- In a glazed arcade cabinet, this piece closes the left rear corner post into a cable duct and carries the left ends of two display shelves.
- Datum: floor under the cabinet's middle; x right, y back, z up, mm.
- The post runs from z 815 to 1790. Its side leg has its inner face at x -424. Its rear leg has its front face at y 368 and ends at x -339.
- Fittings 78 wide, 14 deep and 70 high stand in the duct at both ends, against the rear leg. They are channels of 2 mm sheet, open to the front, and the harness runs through them.
- A 7 mm harness climbs the duct and leaves forward near z 1712. Its socket sits in front at x -378, z 1664, held by two 3.5 mm sheet-metal screws 42 apart.
- Shelf brackets are 2 mm plates at x -358, each with two hooks 15 high, 6 deep and 53 apart. Each carries 10 N about 35 mm out.
- Shelf heights must be adjustable.
- Yearly need: 300.

A single L-shaped strip does both jobs: 1 mm DC01, laser-cut, folded once, then welded into the post and coated with it.

- Its face stands at y 352, so the duct is 15 mm deep inside. That clears the 14 mm end fittings by 1 mm and leaves ample room for a 7 mm harness.
- The 16 mm return leg at x -343 meets the post's rear leg and closes the duct. It also stiffens the strip beside the row of slots.
- Thirteen slots, 3 x 18 mm, start at z 906 with a pitch of 53 mm to match the hooks. A 2 mm hook 15 mm high enters with room for paint, then drops. Each shelf can move in 53 mm steps.
- A 28 x 50 mm window with R4 corners lets the harness out above its socket, so the lead bends down into it.
- Two 2.7 mm pilots hold the socket. Two 5 mm holes lie near the outer edge.

CAD program (build123d, mm):

```python
"""Left upright."""

import math
from build123d import *

Z = Vector(0, 0, 1)
BOTH = (-1, 1)
PILOT = 2.7  # for 3.5 sheet metal screws
WIDTH = 850
DEPTH = 900
CONSOLE_DEPTH = 160
HW, HD = WIDTH / 2, (DEPTH - CONSOLE_DEPTH) / 2
T = 1
SILL_Z = 815
ROOF_Z = 1790
CHAMBER_H = ROOF_Z - SILL_Z
UPRIGHT_X = 343
UPRIGHT_Y = 352
UPRIGHT_HOLES = [(-412, SILL_Z + CHAMBER_H / 2 + s * 150) for s in BOTH]
SLOT_X, SLOT_PITCH, SLOT_L, SLOT_Z = 358, 53, 18, 906
WINDOW_AT, SOCKET_Z, SOCKET_EARS = (-378, 1712), 1664, (-21, 21)


def face_on(y):
    """The plane of x and z at y; it looks toward -y."""
    return Plane.XZ.offset(-y)


def level(z):
    return Plane.XY.offset(z)


def fold(plane, points, t, length, radius=None):
    """Folded sheet: points run along one face, the metal lies to their left. radius: inside radii other than t, by corner."""
    points = [Vector(*p) for p in points]
    ways = [(b - a).normalized() for a, b in zip(points, points[1:])]
    faces = []
    for shift in (0, t):
        edges, here = [], points[0] + Z.cross(ways[0]) * shift
        for k, (u, v) in enumerate(zip(ways, ways[1:]), 1):
            turn, half = math.copysign(1, u.cross(v).Z), math.radians(u.get_angle(v)) / 2
            inside = (radius or {}).get(k, t)
            r = inside + t if turn > 0 else inside
            centre = points[k] - u * r * math.tan(half) + Z.cross(u) * r * turn
            arc = [centre - Z.cross(w) * (r * turn - shift) for w in (u, (u + v).normalized(), v)]
            edges += [Edge.make_line(here, arc[0]), Edge.make_three_point_arc(*arc)]
            here = arc[2]
        faces.append(edges + [Edge.make_line(here, points[-1] + Z.cross(ways[-1]) * shift)])
    ends = [Edge.make_line(faces[0][k] @ u, faces[1][k] @ u) for k, u in ((0, 0), (-1, 1))]
    extrude(plane * Face(Wire(faces[0] + faces[1] + ends)), amount=length, dir=plane.z_dir)


def upright():
    """Closes the left post's rear leg into a cable duct, and takes the shelf brackets."""
    with BuildPart() as strip:
        fold(level(SILL_Z), [(T - HW, UPRIGHT_Y), (-UPRIGHT_X, UPRIGHT_Y), (-UPRIGHT_X, HD - 2 * T)], T, CHAMBER_H)
        with BuildSketch(face_on(UPRIGHT_Y + T)):
            with Locations([(-SLOT_X, SLOT_Z + k * SLOT_PITCH) for k in range(13)]):
                Rectangle(3, SLOT_L)
            with Locations(UPRIGHT_HOLES):
                Circle(2.5)
        extrude(amount=T, mode=Mode.SUBTRACT)
    return strip.part


blank = upright()
with BuildPart() as strip:
    add(blank)
    with BuildSketch(face_on(UPRIGHT_Y + T)):
        with Locations(WINDOW_AT):
            RectangleRounded(28, 50, 4)
        with Locations([(WINDOW_AT[0] + x, SOCKET_Z) for x in SOCKET_EARS]):
            Circle(PILOT / 2)
    extrude(amount=T, mode=Mode.SUBTRACT)

result = strip.part
```
